Fixed part of the right half of a drone's V-tail, 44° above level. Datum: x forward from the aircraft's origin, s outward along the panel, mid-plane zero.

- Root at s = 24, against a joiner: leading edge x = -1010, thickness 13.5. A 6 mm spar tube at x = -1058 reaches s = 166; a 3 mm pin at x = -1108 reaches s = 34.
- Tip piece at s = 260: leading edge -1069, thickness 9, two 3 mm pins at x = -1088 and -1108, 12 deep.
- Hinge line: x = -1123 to s = 124, then straight to -1140 at s = 260. Two surfaces swing ±25° on fabric strips 0.5 thick, reaching 6.5 ahead of it.
- Two servos, 23.5 x 8 x 26.5, shafts along the span, 28 ahead of the hinge line at s = 112 and 152. A socket for the lead, 7 x 4, stands 3.5 out of each one's front end. They hang on a cover 43.5 x 101.5 x 1 in the inner face, from x = -1115 to -1071.5 and s = 72.5 to 174, held by two M3 screws at x = -1090, s = 77 and x = -1096, s = 169.5.
- Two 2.2 mm leads enter at x = -1069.
- Air load about 25 N. Rain, sun. 60 a year.

The panel is a wing with two servos inside, so most of the work is in its hollows. Printing in ASA makes skin, sockets and pockets in one piece, and it stands sun.

It prints standing on its root. Spanwise cells leave a 1.15 mm skin and close in a ridge at their outer ends. The servo pockets and the cover's recess have outboard walls that lean. None of these then needs support.

The spar's socket is 6.2 mm and runs to s = 167. The tube carries the bending: 25 N at about 0.13 m from the root is 3.2 N m, too much to trust to a glued plastic face. Pin sockets are 3.2 mm. A 7 mm way takes both leads out to the servos.

The cover sits on a ledge 4 mm from the mid-plane, with two holes for melted-in M3 inserts. The rear edge stops 1 mm ahead of the hinge line, and slits 0.7 mm wide and 6 mm deep take the strips.

CAD program (build123d, mm):

```python
"""Right tail panel: drawn as the left one, then mirrored, so that s runs along -y; z points to the inner face."""

import math
from bisect import bisect
from functools import cache
from build123d import *

GLUE = 0.1
INSERT_L = 6
TAIL_ROWS = [(24, -1010, -1123, 13.5), (124, -1019, -1123, 13), (260, -1069, -1140, 9)]  # span, leading edge, hinge, thickness
TAIL_TE = -1162
TAIL_WEDGE = 0.085
TAIL_GAP = 1
TAIL_HORNS = {"inner": 112, "outer": 152}
TAIL_SPAR_X, TAIL_SPAR_D, TAIL_SPAR, TAIL_PIN_X, TAIL_WAY_X, TAIL_WAY_D = -1058, 6, (6, 166), -1108, -1069, 7
TIP_PIN_XS = (-1088, -1108)
TAIL_SKIN = 1.15
TAIL_CELLS = [[(23, -1013, -1053.5), (124, -1022, -1053.5), (166, -1038, -1053.5)], [(23, -1074, -1104.5), (65, -1074, -1104.5)], [(39, -1106, -1114), (65, -1106, -1114)],
              [(181, -1045.5, -1077), (246, -1069, -1084)], [(181, -1078.5, -1121), (237, -1086, -1127)]]  # span, front, rear
SLIT, SLIT_DEPTH = 0.7, 6
TAIL_SERVO = (23.5, 8, 26.5, 6)
ARM_T = 2
ARM_GAP = 2
TAIL_ARM = 13
ROD_L = 32
TAIL_HORN = (-4, 13)
TAIL_LAND = 4
TAIL_COVER = (-1115, -1071.5, 72.5, 174)
TAIL_COVER_SCREWS = [(-1090, 77), (-1096, 169.5)]


def frame(origin, x_dir, z_dir):
    return Plane(origin, x_dir, z_dir).location


def outline(points):
    """A face through corners (x, y), or (x, y, radius) where they are rounded."""
    corners = []
    for before, here, after in zip([points[-1], *points], points, [*points[1:], points[0]]):
        p, r = Vector(*here[:2]), here[2] if len(here) > 2 else 0
        u, v = (Vector(*before[:2]) - p).normalized(), (Vector(*after[:2]) - p).normalized()
        half = math.radians(u.get_angle(v)) / 2
        corners.append([p + u * (r / math.tan(half)), p + (u + v).normalized() * (r / math.sin(half) - r), p + v * (r / math.tan(half))] if r else [p])
    arcs = [Edge.make_three_point_arc(*c) for c in corners if len(c) == 3]
    lines = [Edge.make_line(a[-1], b[0]) for a, b in zip(corners, [*corners[1:], corners[0]]) if (a[-1] - b[0]).length > 1e-6]
    face = Face(Wire(arcs + lines))
    return face if face.normal_at().Z > 0 else -face


def block(x0, x1, y0, y1, z0, z1):
    return Solid.make_box(abs(x1 - x0), abs(y1 - y0), abs(z1 - z0), Plane((min(x0, x1), min(y0, y1), min(z0, z1))))


def rod(d, start, end):
    return Solid.make_cylinder(d / 2, (Vector(end) - Vector(start)).length, Plane(origin=start, z_dir=Vector(end) - Vector(start)))


def between(rows, x):
    """The row at x, on straight lines through the given rows."""
    k = min(max(bisect([r[0] for r in rows], x) - 1, 0), len(rows) - 2)
    t = (x - rows[k][0]) / (rows[k + 1][0] - rows[k][0])
    return [a + (b - a) * t for a, b in zip(rows[k][1:], rows[k + 1][1:])]


def chain(runs):
    """A wire of lines (two points) and Bezier curves (more)."""
    return Wire([Edge.make_line(*r) if len(r) == 2 else Edge.make_bezier(*r) for r in runs])


def tail_section(span, sizes=None):
    """The tail's symmetric aerofoil: flat flanks from just ahead of the hinge line to the trailing edge."""
    lead, hinge, thick = between(TAIL_ROWS, max(min(span, TAIL_ROWS[-1][0]), TAIL_ROWS[0][0]))
    lead, trail, full = sizes or (lead, TAIL_TE, 1)
    chord, knee = lead - trail, hinge + 3
    crest, top, edge = lead - 0.3 * chord, thick / 2, flank(knee)

    def p(x, z):
        return Vector(x, span, z * full)

    upper = [[p(lead, 0), p(lead, 0.6 * top), p(lead - 0.14 * chord, top), p(crest, top)],
             [p(crest, top), p(crest - 0.35 * (crest - knee), top), p(knee + 12, edge + 12 * TAIL_WEDGE), p(knee, edge)],
             [p(knee, edge), p(trail, flank(TAIL_TE))]]
    lower = [[Vector(q.X, q.Y, -q.Z) for q in reversed(run)] for run in reversed(upper)]
    return chain([*upper, [upper[-1][-1], lower[0][0]], *lower])


def flank(x):
    return 0.6 + TAIL_WEDGE * (x - TAIL_TE)


def tail_body():
    return Solid.make_loft([tail_section(r[0]) for r in TAIL_ROWS], ruled=True)


def tail_hinge(which):
    """A ruddervator's hinge in its left panel: origin at the horn, x forward, y along the hinge, z to the inner face."""
    a, b = TAIL_ROWS[:2] if which == "inner" else TAIL_ROWS[1:]
    span = TAIL_HORNS[which]
    return frame((between(TAIL_ROWS, span)[1], span, 0), (b[0] - a[0], a[2] - b[2], 0), (0, 0, 1))


def servo_shaft(eye, arm, height):
    """How far ahead of the hinge line a servo's shaft lies, for an upright arm and the standard pushrod."""
    return eye[0] + math.sqrt(ROD_L**2 - (height + arm - eye[1]) ** 2)


TAIL_SHAFT = servo_shaft(TAIL_HORN, TAIL_ARM, 0)
CASE_FACE = ARM_T / 2 + ARM_GAP


def hinge_line(ahead):
    return [(r[2] + ahead, r[0]) for r in TAIL_ROWS]


def tail_cell(rows):
    """A spanwise cell that follows the skin, through rows of span, front and rear."""
    sections = []
    for span, front, rear in rows:
        xs = [front + (rear - front) * k for k in (0, 0.15, 0.4, 0.7, 1)]
        upper = [(x, span, max(v.Z for v in tail_section(span).intersect(Axis((x, span, -20), (0, 0, 1))).vertices()) - TAIL_SKIN) for x in xs]
        sections.append(upper)
    sections.append([(x, y + 5, 0.3) for x, y, _ in sections[-1]])  # closes in a ridge, which prints without support
    return Solid.make_loft([Wire.make_polygon([*upper, *((x, y, -z) for x, y, z in reversed(upper))]) for upper in sections], ruled=True)


def sloped_pocket(x0, x1, y0, y1, floor):
    """A pocket whose outboard wall leans, so that it prints without support."""
    return Solid.extrude(Plane.YZ.offset(x0) * outline([(y0, floor), (y1, floor), (y1 + 0.85 * (10 - floor), 10), (y0, 10)]), (x1 - x0, 0, 0))


@cache
def make_left_tail_panel():
    root, tip = TAIL_ROWS[0][0], TAIL_ROWS[-1][0]
    length, thick, high, shaft = TAIL_SERVO
    with BuildPart() as panel:
        add(tail_body())
        with BuildSketch():
            add(outline([*hinge_line(TAIL_GAP), (-990, tip), (-990, root)]))
        extrude(amount=20, both=True, mode=Mode.INTERSECT)
        add([tail_cell(rows) for rows in TAIL_CELLS], mode=Mode.SUBTRACT)
        holes = [(TAIL_SPAR_X, TAIL_SPAR_D + 0.2, root - 1, TAIL_SPAR[1] + 1), (TAIL_PIN_X, 3.2, root - 1, root + 11), (TAIL_WAY_X, TAIL_WAY_D, root - 1, TAIL_HORNS["outer"] - 14)]
        for x, d, a, b in holes + [(x, 3.2, tip - 16, tip + 1) for x in TIP_PIN_XS]:
            add(rod(d, (x, a, 0), (x, b, 0)), mode=Mode.SUBTRACT)
        for which in TAIL_HORNS:
            x0, x1, y0 = TAIL_SHAFT - shaft - 0.3, TAIL_SHAFT - shaft + length + 0.3, -CASE_FACE - high - 0.3
            rooms = [sloped_pocket(x0, x1, y0, 2, -thick / 2 - GLUE), block(x1 - 1, x1 + 7, y0 + 1, y0 + 16, -2.5, 2.5), sloped_pocket(x1 - 1, x1 + 4.5, y0 + 4, y0 + 14, -2.5),
                     block(-5, TAIL_GAP + SLIT_DEPTH, *strip_span(which, 0.5), -SLIT / 2, SLIT / 2)]
            add([tail_hinge(which) * room for room in rooms], mode=Mode.SUBTRACT)
        rear, front, near, far = TAIL_COVER
        add(sloped_pocket(rear - 0.3, front + 0.3, near - 0.3, far + 0.3, TAIL_LAND), mode=Mode.SUBTRACT)
        add([rod(4, (*p, TAIL_LAND - INSERT_L - 1), (*p, 10)) for p in TAIL_COVER_SCREWS], mode=Mode.SUBTRACT)
    return panel.part


def strip_span(which, more=0):
    """Where a tail hinge strip begins and ends, from its horn."""
    a, b = TAIL_ROWS[:2] if which == "inner" else TAIL_ROWS[1:]
    return a[0] + 6 - more - TAIL_HORNS[which], b[0] - 6 + more - TAIL_HORNS[which]


part = make_left_tail_panel()

with BuildPart() as other:
    add(part.mirror(Plane.XZ))

result = other.part
```
